A transformer's low-voltage coil is wound from copper foil 500 mm wide, and its innermost turn needs a conductor that brings 1804 A out at the foot. Radii are from the coil's axis and heights from its foot. The paper tube under the coil has an outer radius of 130 mm. Below the coil the conductor must turn outward and offer a level underside at height -25 mm, where a collecting bar is joined. Afterwards an insulating tube, whose inner face on this side is an arc of 165 mm radius about a point 13 mm out from the axis, is slid over the coil from its foot and must pass the conductor's end. It works in hot oil, and 120 are needed a year.

Current enters along the whole width of the foil, so the bar runs the full 500 mm height and the foil is welded across its entire edge. Shorter contact would crowd the current into part of the foil.

It is copper flat bar 60 x 10, cut to length and bent once. The section gives 1804 / 600 = 3.0 A/mm², suitable in oil. A flat section lies close to the paper tube, from radius 130 to 140 mm, and lifts the winding as little as its area allows.

At the foot the bar bends outward with a 15 mm inside radius. The tail's underside is at -25 mm and flat from radius 155 to 174 mm, which gives the collecting bar a 19 mm lap across 60 mm. The tail stops at 174 mm so that the insulating tube passes it, with only 1 mm to spare at the tail's corners.

The part in build123d (millimetres):

```python
"""Start bar. Welded across the whole foil on the innermost turn; its tail at the foot is short enough for the MV coil to pass over it."""

from math import atan2, tan
from build123d import *

WINDOW_H = 580
END_RING = 40
COIL_R = [128, 135, 160, 173, 210]  # former, LV winding, barrier, MV winding
DUCT = 5
COIL_H = WINDOW_H - 2 * END_RING
LEAD_W = 60
LEAD_T = 10
STAR_LAP = (150, 174)
STAR_LAP_Z = -20
PLANES = {"X": (Plane.YZ, 1), "Y": (Plane.XZ, -1), "Z": (Plane.XY, 1)}  # a sketch's axes: y z, x z, x y
CUT = Mode.SUBTRACT
FAR = 8000
ORIGIN = [(0, 0)]


def pair(apart, middle=0):
    return [middle - apart / 2, middle + apart / 2]


def circles(d, at=ORIGIN):
    with BuildSketch() as s:
        with Locations(*at):
            Circle(d / 2)
    return s.sketch


def fold(points, t, r=None):
    """Section of a strip of thickness t, bent along the middle line through points with inside radius r, or with one for each bend."""
    radii = [inside + t / 2 for inside in (r if isinstance(r, list) else [r or t] * len(points))]
    p = [Vector(*q) for q in points]
    ways = [(b - a).normalized() for a, b in zip(p, p[1:])]
    lefts = [Vector(-w.Y, w.X) for w in ways]
    with BuildSketch() as s:
        with BuildLine():
            for side in (t / 2, -t / 2):
                here = p[0] + lefts[0] * side
                for corner, radius, a, b, m, n in zip(p[1:], radii, ways, ways[1:], lefts, lefts[1:]):
                    angle = atan2(a.cross(b).Z, a.dot(b))
                    back, inward = radius * tan(abs(angle) / 2), radius if angle > 0 else -radius
                    centre = corner - a * back + m * inward
                    start, crown, end = (centre + v * (side - inward) for v in (m, (m + n).normalized(), n))
                    Line(here, start)
                    ThreePointArc(start, crown, end)
                    here = end
                Line(here, p[-1] + lefts[-1] * side)
            for k in (0, -1):
                Line(p[k] + lefts[k] * t / 2, p[k] - lefts[k] * t / 2)
        make_face()
    return s.sketch


def prism(axis, sketch, start, end, mode=Mode.ADD):
    """Extrudes a sketch along an axis of the part that is being built."""
    plane, sign = PLANES[axis]
    extrude(plane.offset(sign * start) * sketch, amount=end - start, dir=plane.z_dir * sign, mode=mode)


def holes(axis, d, at=ORIGIN, start=-FAR, end=FAR):
    if at:
        prism(axis, circles(d, at), start, end, CUT)


def length_of(axis, section, start, end, *drilled):
    """A length of one section, or a flat blank; drilled: the arguments of holes() for each pattern."""
    with BuildPart() as p:
        prism(axis, section, start, end)
        for pattern in drilled:
            holes(*pattern)
    return p.part


y = COIL_R[1] - DUCT + LEAD_T / 2

result = length_of("X", fold([(y, COIL_H), (y, STAR_LAP_Z), (STAR_LAP[1], STAR_LAP_Z)], LEAD_T, 15), *pair(LEAD_W))
```
